Close the underside of a drive box that runs 27.5 mm above dusty warehouse floors, so that dirt stays away from two motors and their cables. The box measures 236 × 248 mm outside; its end walls are 16 mm thick, as are its side plates, and four M4 threads, 8 mm deep, lie at (±110, ±43) mm from its centre, the first number along the 236. Everything inside stays above the underside. At least 15 mm must remain free to the floor, and the cover carries no load but its own weight. It comes off for work on the cables. Yearly need is 400.

With no load to carry, the cover can be a plain flat sheet: 2 mm DC01, laser cut. No bends are needed, since nothing inside reaches below the box.

The sheet is 230 × 232 mm with corners of 8 mm radius. It overlaps the end walls by 13 mm and the side plates by 8 mm, and its edge stays 3 and 8 mm inside the box's outline. Four holes of 4.8 mm take M4 button screws; 0.3 mm of that is for the laser's spread. With their heads about 2 mm high, the lowest point is 23 mm above the floor, against the 15 mm asked.

The joint has no gasket. It keeps out floor dirt, not water, which is enough in a dry hall.

The part in FreeCAD (millimetres):

```python
"""Bottom cover."""

import FreeCAD as App
import Part
from FreeCAD import Vector

LASER_PLAY = 0.3  # added to holes that the laser cuts
M4_CLEAR = 4.5  # ISO 4762, clearance hole


def corners(x, y):
    return [(x, y), (-x, y), (-x, -y), (x, -y)]


BOX_L = 236
WALL_T = 16
WALL_X = BOX_L / 2 - WALL_T
PAD_Y = 43  # from the box's middle to the cover's screws, along the 248 mm side
COVER_T = 2  # bottom cover
COVER_L = 230
COVER_W = 232
COVER_R = 8
SHEET_HOLE_D = M4_CLEAR + LASER_PLAY
COVER_SCREWS = corners(WALL_X + WALL_T / 2, PAD_Y)

cover = Part.makeBox(COVER_L, COVER_W, COVER_T, Vector(-COVER_L / 2, -COVER_W / 2, 0))
upright = [e for e in cover.Edges if e.BoundBox.ZLength > COVER_T / 2]
cover = cover.makeFillet(COVER_R, upright)
holes = [Part.makeCylinder(SHEET_HOLE_D / 2, COVER_T + 2, Vector(x, y, -1)) for x, y in COVER_SCREWS]
cover = cover.cut(holes)

result = cover
Part.show(result)
```
